Job: a hand lever that turns a cross shaft to withdraw a locking pin, worked from below by a rope. Thirty a year, outdoors.

Datum is the middle of the shaft. Two bushes for a 16 mm shaft are centred 55 mm to either side, and a 12 mm wide collar outside each ends at 73 mm. A 15 mm wide finger sits in the middle and is fixed by a 6 mm spring pin, driven across the shaft at 15 degrees to the lever's arm. Its nose pushes the latch 36 mm above the shaft, against 60 N at most.

The 4 mm wire rope must hang 100 mm to the right and 182 mm forward, clear of fittings under a box. A push-on rubber grip, 100 mm long, goes on the arm. If the pin is jammed, people will pull with 300 N.

Shaft and arm are one 16 mm bright bar of S355 with a single bend, so no joint has to carry the pull. In normal use the rope needs 60 × 36 / 182 = 12 N before friction.

The bend has a 24 mm centre-line radius. It therefore starts 76 mm from the middle, 3 mm beyond the collar. The other end stops at 75 mm, just past its own collar. The arm runs 192 mm out, with a 4.5 mm rope hole at 182 and room for the grip behind it.

The 6 mm cross hole is the weak place. A 300 N pull puts 1.5 kN on the finger and some 39 N·m of bending into the shaft there. On the roughly 180 mm³ that the hole leaves, this is about 215 MPa, and the 55 N·m of torque adds to it. Yield is 355 MPa, so 300 N is a limit that needs a proof pull.

CAD program (CadQuery, mm):

```python
"""Release lever."""

import cadquery as cq

SHAFT_D = 16
SHAFT_END = -75
LEVER_X = 100
LEVER_L = 192
LEVER_BEND = 24
ROPE_HOLE = 182
CROSS_PIN_D = 6
CROSS_PIN_TILT = 15
PULL_ROPE = 4

path = (
    cq.Workplane("XY")
    .moveTo(SHAFT_END, 0)
    .lineTo(LEVER_X - LEVER_BEND, 0)
    .tangentArcPoint((LEVER_X, -LEVER_BEND), relative=False)
    .lineTo(LEVER_X, -LEVER_L)
)
lever = cq.Workplane("YZ", origin=(SHAFT_END, 0, 0)).circle(SHAFT_D / 2).sweep(path)

cross_pin = (
    cq.Workplane("XZ")
    .circle(CROSS_PIN_D / 2)
    .extrude(SHAFT_D, both=True)
    .rotate((0, 0, 0), (1, 0, 0), CROSS_PIN_TILT)
)
rope_hole = (
    cq.Workplane("XY")
    .center(LEVER_X, -ROPE_HOLE)
    .circle((PULL_ROPE + 0.5) / 2)
    .extrude(SHAFT_D, both=True)
)

result = lever.cut(cross_pin).cut(rope_hole)
```
